Two of these carry the table of a screw-driven slide along its tubes; 400 a year. Datum: the screw axis in the near face.

- The table lies 27 mm above the axis; the machine's plate is 27 mm below.
- Tubes at ±34.5 mm run in slit plastic liners, 33 mm outside and 44 long. A 34.2 mm snap barb ends 23.4 mm from each liner's leading end. The worst liner takes 1,265 N.
- Wear is taken up with a 4 mm key through the table, 25 mm in, at ±57 mm.
- The two blocks should be alike, but only one holds the bronze nut, 23.97 x 28 mm, with a 90° dimple at mid-length, facing down. An M27x1.5 ring, 9 mm long, clamps it from the far face with 9.9 kN. The screw is 14 mm across.
- The table has blind M4 threads, 7 and 43 mm in, at ±57 mm, and a hole for a 5 mm dowel 25 mm in, on the axis.

The liners must close from above, so each seat is slit 1.6 mm from the side, with one M6 screw across it under the table's opening and a captive nut below. The table's M4 screws come from underneath. Their heads seat 8 mm above the axis, above the slit, so tightening them leaves the liner's play alone.

A 3 mm lip stops each liner and a 34.4 mm groove takes its barb. The nut's 24 mm seat ends at a shoulder 12 mm in. The ring then finishes 1 mm below the far face, and an M6 set screw from below enters the dimple.

Milling from 6061-T6 bar gives all this, with coating before the seats are cut. The block ends 25 mm below the axis, 2 mm clear of the plate. The near face also has M6 threads on 92 x 35 and 40 x 30 mm.

The part in CadQuery (millimetres):

```python
"""Slider block. Origin on the screw's axis in the tapped face; the table's seat is above."""

from math import cos, pi, radians, tan
import cadquery as cq

WIDTH = 130
AXIS_HEIGHT = 27  # from a block's mounting face to its bores
TUBE_PITCH = 69
BREAK = 0.5  # chamfer on machined edges and lead-ins
SMALL_BREAK = 0.3  # lead-in where there is little room
DRILL_POINT = 118
M6 = 6
M6_CORE = 5.1
M6_CLEAR = 6.5
M6_MOUTH = 6.4
M4_CLEAR = 4.5
DIMPLE_OFFSET = 0.2  # so that the cone wedges its piece home
BOLT_SPAN = 114  # across the unit, for the table's threads and all screws beside the tubes
DOWEL_SET = 6
DOWEL_PRESS_D, DOWEL_DRILL, REAMER_ROOM = 4.98, 4.8, 1
BLOCK_L, BLOCK_H, BLOCK_R = 50, 52, 1
CROWN = BLOCK_H - AXIS_HEIGHT  # from the bores to the coated face
SLIT = 1.6
POCKET_AF, POCKET_PITCH = 10.5, 18
JAW = 15.5  # from the slit's middle to the floor of a pocket
POCKET_R = 1.75  # round corners of the hexagon pockets
OUTER_PATTERN, INNER_PATTERN = (92, 35), (40, 30)  # M6 threads in the end faces
FACE_THREAD, FACE_DRILL = 12, 16  # depths
SCREW_PASSAGE = 16
LIP_BORE, LIP_L = 30.5, 3
BUTTON_BORE = 11
TABLE_SCREW_BORE, TABLE_SCREW_SEAT = 8, 8  # the heads lie above the slit, so that these screws don't close it
BUSH_SEAT = 33
BARB_GROOVE_D = 34.4
BARB_GROOVE_W = 3
NUT_SEAT, NUT_L, NUT_X = 24, 28, 12
RING_D = 27
RING_PITCH = 1.5
RING_THREAD, RING_DRILL = 12.5, 15  # depths in the slider block
SET_SCREW_X = NUT_X + NUT_L / 2 - DIMPLE_OFFSET
RING_CORE = RING_D - RING_PITCH
BARB_GROOVE_X = (BLOCK_L - BARB_GROOVE_W) / 2


def corners(along, across):
    return [(i * along / 2, j * across / 2) for i, j in ((-1, -1), (1, -1), (1, 1), (-1, 1))]


TUBE_Y = (-TUBE_PITCH / 2, TUBE_PITCH / 2)
TUBE_SPOTS = [(y, 0) for y in TUBE_Y]
CLAMP_SPOTS = [(BLOCK_L / 2 + x, y) for x, y in corners(2 * POCKET_PITCH, BOLT_SPAN)]
MIDDLE_SPOTS = [(BLOCK_L / 2, side * BOLT_SPAN / 2) for side in (-1, 1)]
OUTER_SPOTS, INNER_SPOTS = corners(*OUTER_PATTERN), corners(*INNER_PATTERN)


def turned(outline):
    """A solid of revolution about z, from its (diameter, z) corners."""
    return (
        cq.Workplane("XZ")
        .polyline([(d / 2, z) for d, z in outline])
        .close()
        .revolve(360, (0, 0, 0), (0, 1, 0))
    )


def blind_thread(thread, drilled, d=M6, core=M6_CORE, mouth=M6_MOUTH):
    """The room of a countersunk, blind thread below z = 0."""
    point = core / 2 / tan(radians(DRILL_POINT / 2))
    return turned([(0, 0), (mouth, 0), (d, (d - mouth) / 2), (d, -thread), (core, -thread),
                   (core, -drilled), (0, -drilled - point)])


def dowel_hole(d, reamed):
    """The room of a countersunk, blind reamed hole below z = 0."""
    drilled, point = reamed + REAMER_ROOM, DOWEL_DRILL / 2 / tan(radians(DRILL_POINT / 2))
    return turned([(0, 0), (d + 2 * BREAK, 0), (d, -BREAK), (d, -reamed), (DOWEL_DRILL, -reamed),
                   (DOWEL_DRILL, -drilled), (0, -drilled - point)])


def through_bore(*steps):
    """The room of a bore below z = 0, chamfered at both mouths; each step is (diameter, depth to its end)."""
    (first, _), (last, length) = steps[0], steps[-1]
    shoulders = [(d, -depth) for (wide, depth), (narrow, _) in zip(steps, steps[1:]) for d in (wide, narrow)]
    return turned([(0, 0), (first + 2 * BREAK, 0), (first, -BREAK), *shoulders,
                   (last, BREAK - length), (last + 2 * BREAK, -length), (0, -length)])


def on_front(room, spots):
    """Copies of a room on a block's tapped face, x = 0, with z pointing out of it."""
    return (
        cq.Workplane("ZY")
        .pushPoints([(z, y) for y, z in spots])
        .eachpoint(lambda loc: room.val().moved(loc), True)
    )


def on_back(room, spots):
    return (
        cq.Workplane("YZ", origin=(BLOCK_L, 0, 0))
        .pushPoints(spots)
        .eachpoint(lambda loc: room.val().moved(loc), True)
    )


def hexagon_pockets(spots):
    return (
        cq.Workplane("XY", origin=(0, 0, -CROWN))
        .pushPoints(spots)
        .polygon(6, POCKET_AF / cos(pi / 6))
        .extrude(CROWN - JAW)
        .edges("|Z")
        .fillet(POCKET_R)
    )


def slits():
    """The saw cuts from both sides of a block into its tube bores."""
    return (
        cq.Workplane("XY")
        .pushPoints([(BLOCK_L / 2, side * (WIDTH + TUBE_PITCH) / 4) for side in (-1, 1)])
        .box(BLOCK_L, (WIDTH - TUBE_PITCH) / 2, SLIT)
    )


block = (
    cq.Workplane("XY", origin=(0, 0, -CROWN))
    .box(BLOCK_L, WIDTH, BLOCK_H, centered=(False, True, False))
    .edges("not >Z")
    .fillet(BLOCK_R)
    .faces(">Z")
    .edges()
    .chamfer(BREAK)
)

# Seats of the guide bushes, with grooves for their barbs
block = block.cut(on_back(through_bore((BUSH_SEAT, BLOCK_L - LIP_L), (LIP_BORE, BLOCK_L)), TUBE_SPOTS))
block = block.cut(
    cq.Workplane("YZ", origin=(BARB_GROOVE_X, 0, 0))
    .pushPoints(TUBE_SPOTS)
    .circle(BARB_GROOVE_D / 2)
    .extrude(BARB_GROOVE_W)
)

# Seat of the drive nut, with the threads of its ring and set screw
nut_bore = through_bore(
    (RING_D, RING_THREAD), (RING_CORE, RING_DRILL), (NUT_SEAT, BLOCK_L - NUT_X), (SCREW_PASSAGE, BLOCK_L)
)
block = block.cut(on_back(nut_bore, [(0, 0)]))
block = block.cut(cq.Workplane("XY", origin=(SET_SCREW_X, 0, 0)).circle(M6 / 2).extrude(-CROWN))

# One adjusting screw to each bush, turned from above through a thread of the table
block = (
    block.faces(">Z")
    .workplane(origin=(0, 0, AXIS_HEIGHT))
    .pushPoints(MIDDLE_SPOTS)
    .cboreHole(M6_CLEAR, BUTTON_BORE, AXIS_HEIGHT - JAW)
)
block = block.cut(hexagon_pockets(MIDDLE_SPOTS))
mouths = sorted(block.faces("<Z").val().innerWires(), key=lambda wire: wire.Center().y)
block = block.newObject(mouths[0].Edges() + mouths[-1].Edges()).chamfer(SMALL_BREAK)

# Table screws and dowel
block = (
    block.faces("<Z")
    .workplane(origin=(0, 0, -CROWN))
    .pushPoints(CLAMP_SPOTS)
    .cboreHole(M4_CLEAR, TABLE_SCREW_BORE, CROWN + TABLE_SCREW_SEAT)
)
block = block.cut(dowel_hole(DOWEL_PRESS_D, DOWEL_SET).translate((BLOCK_L / 2, 0, AXIS_HEIGHT)))

# Threads in the end face
block = block.cut(on_front(blind_thread(FACE_THREAD, FACE_DRILL), OUTER_SPOTS + INNER_SPOTS))
block = block.cut(slits())

result = block
```
